The pump port in the back wall of our plasma chamber draws gas straight from the middle of the work. Put something in front of it that makes the gas come in from the sides, without throttling the pump.

Positions are from the chamber's axis, on the vertical centre line:
- Port: 24 bore, 54 below.
- M4 threads in the wall: 29 above and 86 below. Spacers hold your part 10 off the wall.
- Electrode bars on both sides, inner edges 39 from the centre line, 8 to 14 off the wall. Pads behind them fill the gap to the wall and reach in to 37. One is live at up to 1,400 V; the baffle is earthed and must not touch.
- Chamber floor: 100 below, with a weld fillet of 4.

Oxygen plasma, regular wiping, removal through the chamber's mouth. One per machine, 200 a year.

A flat plate is enough: 316, 2 mm, laser-cut, tumbled and electropolished, so it has no burrs and wipes clean.

The lower part, 66 wide, hides the 24 mm port with 21 to spare on each side. It keeps 6 from the bars and 6 from the floor, clear of the weld. A neck 44 wide carries the plate up past the thread at 29 and ends at 42. All corners are R3.

Throttling is easy to check. The edge is about 400 long and nowhere closer than 4 to bars, pads, floor or wall, so gas enters through at least 1,600 mm². Behind the plate it turns into the port through a ring 24 across and 10 high, which is tighter: 754 mm². The port has 452, so the port stays the narrow place.

Two 4.5 holes on the centre line take the screws. With those out, the plate comes away forwards in one piece.

CAD program (OpenSCAD, mm):

```openscad
// Baffle.

$fn = 96;
eps = 0.01;

BAFFLE_T = 2;
BAFFLE_SCREW_Z = [29, -86];
BAFFLE_W = 66;
BAFFLE_NECK_W = 44;
BAFFLE_LOW = -94;
BAFFLE_STEP = -12;
BAFFLE_TOP = 42;
BLANK_R = 3;
CLEAR_4 = 4.5;  // M4 clearance diameter

// Rounds every corner, inner and outer, to radius r.
module rounded(r) {
    offset(r = r) offset(r = -2 * r) offset(delta = r) children();
}

module outline() {
    right = [
        [BAFFLE_W / 2, BAFFLE_LOW],
        [BAFFLE_W / 2, BAFFLE_STEP],
        [BAFFLE_NECK_W / 2, BAFFLE_STEP],
        [BAFFLE_NECK_W / 2, BAFFLE_TOP]
    ];
    left = [for (i = [len(right) - 1 : -1 : 0]) [-right[i][0], right[i][1]]];
    polygon(concat(right, left));
}

difference() {
    linear_extrude(BAFFLE_T) rounded(BLANK_R) outline();
    for (z = BAFFLE_SCREW_Z)
        translate([0, z, -eps]) cylinder(d = CLEAR_4, h = BAFFLE_T + 2 * eps);
}
```
